The vacuum vessel of a plasma cleaner takes a 100 mm wafer or parts of 100 x 100 x 80 from the front, on a tray 120 wide and 3 thick that lies across its bore from 11 to 136 behind the rim; samples may touch no metal, and a 13.56 MHz field must pass in from a coil of 168 inside diameter. Places count from the rim: a door ring of mean diameter 158 seals on it with 0.101 x π/4 x 158² = 2.0 kN, a collar, 161 in bore, locates it by its front face at 3.7 and a rubber ring at 18.7, two supports carry it at radius 80 from 52 to 144, and a hose of 12 bore grips the last 20 of an outlet ending at 199.2. It sees oxygen plasma, vacuum and 80 °C and leaves forwards; 300 are needed a year.

Quartz lets the field through, bears oxygen plasma and keeps metal away from the sample. The cup is closed from tube on a glass lathe, annealed, then ground where it seals and fits.

The bore is 152. The tray's top lies √(76² - 60²) - 3 = 43.6 below the axis, and over a part 100 wide the bore rises 57.2 above it. That gives 101 of height for the 80 asked.

With a 4 mm wall the barrel is 160 across and passes the collar. The closed end is domed to an inside radius of 250: 0.101 x 252 / (2 x 4) = 3.2 MPa membrane stress. A flat end of the same wall would see 0.75 x 0.101 x (76/4)² = 27 MPa, far over quartz's usual 6.8.

A bead at the rim, 165 across and 3.7 thick, overlaps the collar by 2. The 12.7 stem stretches the hose by 0.7, and 0.4 bevels protect rim and stem from chipping.

CAD program (OpenSCAD, mm):

```openscad
// Chamber, standing on its rim: z = 0 is the rim, and z runs to the rear.
// STEM_END_Y and RIM_Y count from the face of the case's front panel, 11.2 behind the rim.

$fn = 240;

CHAMBER_ID = 152;
CHAMBER_DEPTH = 165;
GLASS = 4;
CROWN_R = 250;  // inside the domed end
KNUCKLE_R = 16;
STEM_ROOT_R = 3;
STEM_MOUTH_R = 5;
GLASS_BEVEL = 0.4;  // keeps the rim from chipping, and leads the stem into its hose
STEM_OD = 12.7;  // 1/2 inch tube
STEM_ID = 9;
STEM_END_Y = 188;
BEAD_D = 165;  // the rim's bead lies on the collar's face
COLLAR_PROUD = 7.5;
DOOR_GAP = 12;  // from the panel to the door's back
RIM_GAP = 0.8;
RIM_Y = -DOOR_GAP + RIM_GAP;
BEAD_T = -RIM_Y - COLLAR_PROUD;

ARC_STEPS = 24;
eps = 0.01;

// Points along an arc; skip leaves out that many at either end.
function arc(centre, r, from, to, skip = 0) = [
    for (i = [skip : ARC_STEPS - skip])
        let (a = from + (to - from) * i / ARC_STEPS)
            centre + r * [cos(a), sin(a)]
];

// The section of a plain ring or of a groove.
module annulus(bore, outside, low, high) {
    translate([bore / 2, low])
        square([(outside - bore) / 2, high - low]);
}

// Half of the chamber's outline, at that distance from its inner face.
// over extends it past the axis and both open ends.
module cup_section(wall, stem_d, over = 0) {
    r = CHAMBER_ID / 2 + wall;
    crown_r = CROWN_R + wall;
    knuckle_r = KNUCKLE_R + wall;
    root_r = wall > 0 ? STEM_ROOT_R : STEM_MOUTH_R;
    top = STEM_END_Y - RIM_Y + over;

    // each fillet's centre, seen from the centre of the crown
    crown = [0, CHAMBER_DEPTH - CROWN_R];
    knuckle_a = acos((r - knuckle_r) / (crown_r - knuckle_r));
    root_a = acos((stem_d / 2 + root_r) / (crown_r + root_r));
    knuckle = crown + (crown_r - knuckle_r) * [cos(knuckle_a), sin(knuckle_a)];
    root = crown + (crown_r + root_r) * [cos(root_a), sin(root_a)];

    polygon(concat(
        [[-over, -over], [r, -over]],
        arc(knuckle, knuckle_r, 0, knuckle_a),
        arc(crown, crown_r, knuckle_a, root_a, skip = 1),
        arc(root, root_r, root_a + 180, 180),
        [[stem_d / 2, top], [-over, top]]
    ));
}

// Cuts a square corner of the section at 45 degrees.
module bevel(corner) {
    translate(corner)
        circle(r = GLASS_BEVEL, $fn = 4);
}

module chamber() {
    rotate_extrude()
        difference() {
            union() {
                cup_section(GLASS, STEM_OD);
                annulus(CHAMBER_ID, BEAD_D, 0, BEAD_T);
            }
            cup_section(0, STEM_ID, over = eps);
            bevel([CHAMBER_ID / 2, 0]);
            bevel([BEAD_D / 2, 0]);
            bevel([STEM_OD / 2, STEM_END_Y - RIM_Y]);
        }
}

chamber();
```
